Porcelain dust ruins plain bearings, and our tile cutter's sliders run on bronze bushes along 25 mm chromed rails. Keep the dust out at each end of each slider.

The room is the end of the slider's 32 mm bore: 4 mm deep, from the bush's face to the slider's end. The part must stay in by itself and need no tool to fit. The tiler guides the carriage by feel at a few tens of newtons, so drag must be close to nothing. The rail may sit up to 0.03 mm off centre in the bush. The carriage runs both ways, dry apart from the oil in the bushes. We fit four to a cutter, 16,000 a year.

Drag rules out a squeezed seal. Instead a thin lip just touches the rail: 12.5 mm radius at its tip, 0.5 mm thick and free over almost 3 mm, so it can follow 0.03 mm of play with hardly any force.

The lip leans inward from a web 1.2 mm thick and points out of the slider, so it meets the dust before the bush does. At its root the ring is 0.7 mm clear of the rail before it is pressed in, and about 0.4 mm after, so only the tip rubs.

The outer wall is 32.6 mm across for the 32 mm bore. That 0.6 mm of squeeze holds the ring. It also moves the web, and the lip's root with it, in by about 0.3 mm all round. The groove between wall and lip leaves the lip free to bend, so its tip closes in by only a few hundredths of a millimetre, still a light touch. The 0.03 mm of play and the scatter of a TPU moulding can use that up and leave the tip off the rail on one side. So try the first mouldings with the rail pushed to one side of the bush: if the lip shows a gap, turn down the mould's core at the tip until it touches all round, and check that the slider still runs freely. The ring fills the 4 mm of depth.

TPU resists abrasion and is soft enough for both tasks. The section has no undercut, so a simple injection mould makes it.

CAD program (OpenSCAD, mm):

```openscad
// Wiper. A ring pressed into the slider, with a thin free lip that only brushes the rail.

$fn = 96;

RAIL_D = 25;
BUSH_D = 32;
WIPER_L = 4;
WIPER_LIP = 0.5;

r = RAIL_D / 2;
seat = BUSH_D / 2 + 0.3;

module wiper() {
    rotate_extrude()
        polygon([
            [r + 0.7, 0],
            [seat, 0],
            [seat, WIPER_L],
            [r + 2.3, WIPER_L],
            [r + 2.1, 1.2],
            [r + 0.5 + WIPER_LIP, 1.2],
            [r + WIPER_LIP, WIPER_L],
            [r, WIPER_L],
        ]);
}

wiper();
```
